- One of two uprights that hold a quadcopter's flight camera between them and support the top plate. The same piece must serve left and right.
- It stands between two plates 28 mm apart.
- Datum: middle of the upright; x aft, y up. Its mid-plane is 13.5 mm from the frame's centre line, and 22 mm must stay clear between the pair.
- M3 × 8 screws from below at x = -11.5 (it also holds the nose bumper under the plate; 4.2 mm enters) and x = 1.5 (5.5 mm enters).
- One M3 × 8 from above at x = -2.6; 3.9 mm enters through the action camera's mount on the top plate, 5.5 mm with that mount left off.
- A soft camera holder plugs in about the datum, either way up. It needs an opening at least 12 mm high and 17 mm long.
- Load: its share of a 15 N camera load on four top screws, plus crash knocks.
- Wet grass and grit.
- 2,000 a year.

A 22 mm bay with mid-planes 27 mm apart leaves 5 mm for the thickness. An M3 thread in it has 1 mm of metal on each side, so the bracket is 7075-T6, milled from both faces and anodised.

Only the ends carry threads. Rails 5 mm thick and 5.2 mm high run along top and bottom, and the web between them is 3.5 mm. The section is symmetrical about its mid-plane, so one shape serves both sides.

The window is a slanted parallelogram, 12.8 mm high and 17.6 mm long at mid-height, with rounded corners. It looks the same after half a turn, so the holder fits either way up.

The top hole and the rear foot hole are tapped 6.3 mm deep and drilled through into the window, so a screw entering 5.5 mm cannot bottom. Beyond the 5.2 mm rail these two threads run into its slope, where the metal beside them thins from 1 mm to 0.4 mm; at the tip of a screw 5.5 mm in, it is still 0.8 mm. The front foot hole is blind, tapped 5.2 mm for 4.2 mm of screw.

The model, in CadQuery:

```python
"""Camera bracket. One shape serves both sides: a thin web between two rails that carry the threads."""

import math
import cadquery as cq

PLATE_T = 2.5
ARM_T = 5.5
SHORT_POST = 20
LONG_POST = SHORT_POST + PLATE_T + ARM_T
M3 = 3
M3_CORE = 2.5
DRILL_POINT = 140
WEB_T, RAIL_T, RAIL_H, RAIL_SLOPE = 3.5, 5, 5.2, 30
RAIL_RUN = (RAIL_T - WEB_T) / 2 / math.tan(math.radians(RAIL_SLOPE))
BRACKET_HALF, BRACKET_KNEE, BRACKET_HEEL = 15, 2, 5.2
BRACKET_OUTLINE = [(-BRACKET_HALF, -LONG_POST / 2, 0.5), (BRACKET_HEEL, -LONG_POST / 2, 0.5), (BRACKET_HALF, BRACKET_KNEE, 8)]
BRACKET_TOP_SCREW = -2.6
BRACKET_FOOT_SCREW, BRACKET_HEEL_SCREW = -11.5, 1.5  # the first also holds the bumper; the second bears on the bare plate
BRACKET_THREAD, BRACKET_DRILL = 5.2, 6  # the blind hole over the bumper
DEEP_THREAD, DEEP_DRILL = 6.3, 8.5  # heel and top are drilled through into the window; the top screw also seats with the camera mount left off
WINDOW = [(-12.8, -6.4, 2.7), (4.8, -6.4, 7)]


def rounded(corners, thickness):
    """A plate inside corners (x, y, radius), centred on z = 0."""
    plate = (
        cq.Workplane("XY")
        .workplane(offset=-thickness / 2)
        .polyline([c[:2] for c in corners])
        .close()
        .extrude(thickness)
    )
    for x, y, r in corners:
        plate = plate.edges(cq.selectors.NearestToPointSelector((x, y, 0))).fillet(r)
    return plate


def half_turn(half):
    """Completes an outline that is the same after half a turn."""
    return half + [(-x, -y, r) for x, y, r in half]


def tapped_hole(thread, drill):
    """An M3 blind hole from z = 0 downward: thread, core and drill point."""
    point = M3_CORE / 2 / math.tan(math.radians(DRILL_POINT / 2))
    return (
        cq.Workplane("XZ")
        .polyline([(0, 0), (0, -drill - point), (M3_CORE / 2, -drill), (M3_CORE / 2, -thread), (M3 / 2, -thread), (M3 / 2, 0)])
        .close()
        .revolve(360, (0, 0), (0, 1))
    )


rail = LONG_POST / 2 - RAIL_H
outline = half_turn(BRACKET_OUTLINE)
bracket = rounded(outline, RAIL_T)

for face in (1, -1):
    bracket = bracket.cut(
        cq.Workplane("YZ")
        .polyline([(-rail, face * RAIL_T / 2), (RAIL_RUN - rail, face * WEB_T / 2), (rail - RAIL_RUN, face * WEB_T / 2), (rail, face * RAIL_T / 2)])
        .close()
        .extrude(2 * BRACKET_HALF, both=True)
    )

for start, end in ((outline[5], outline[0]), (outline[4], outline[5])):  # the rails' noses are bevelled down to the web
    way = cq.Vector(*end[:2]) - cq.Vector(*start[:2])
    across = cq.Plane(origin=(start[0], start[1], 0), xDir=(-way.y, way.x, 0), normal=way)
    for face in (1, -1):
        bracket = bracket.cut(
            cq.Workplane(across)
            .polyline([(0, face * WEB_T / 2), (RAIL_RUN, face * RAIL_T / 2), (0, face * RAIL_T / 2)])
            .close()
            .extrude(LONG_POST, both=True)
        )

bracket = bracket.cut(rounded(half_turn(WINDOW), 2 * RAIL_T))

for x, y, angle, thread, drill in (
    (BRACKET_FOOT_SCREW, -LONG_POST / 2, 90, BRACKET_THREAD, BRACKET_DRILL),
    (BRACKET_TOP_SCREW, LONG_POST / 2, -90, DEEP_THREAD, DEEP_DRILL),
    (BRACKET_HEEL_SCREW, -LONG_POST / 2, 90, DEEP_THREAD, DEEP_DRILL),
):
    bracket = bracket.cut(tapped_hole(thread, drill).rotate((0, 0, 0), (1, 0, 0), angle).translate((x, y, 0)))

result = bracket
```
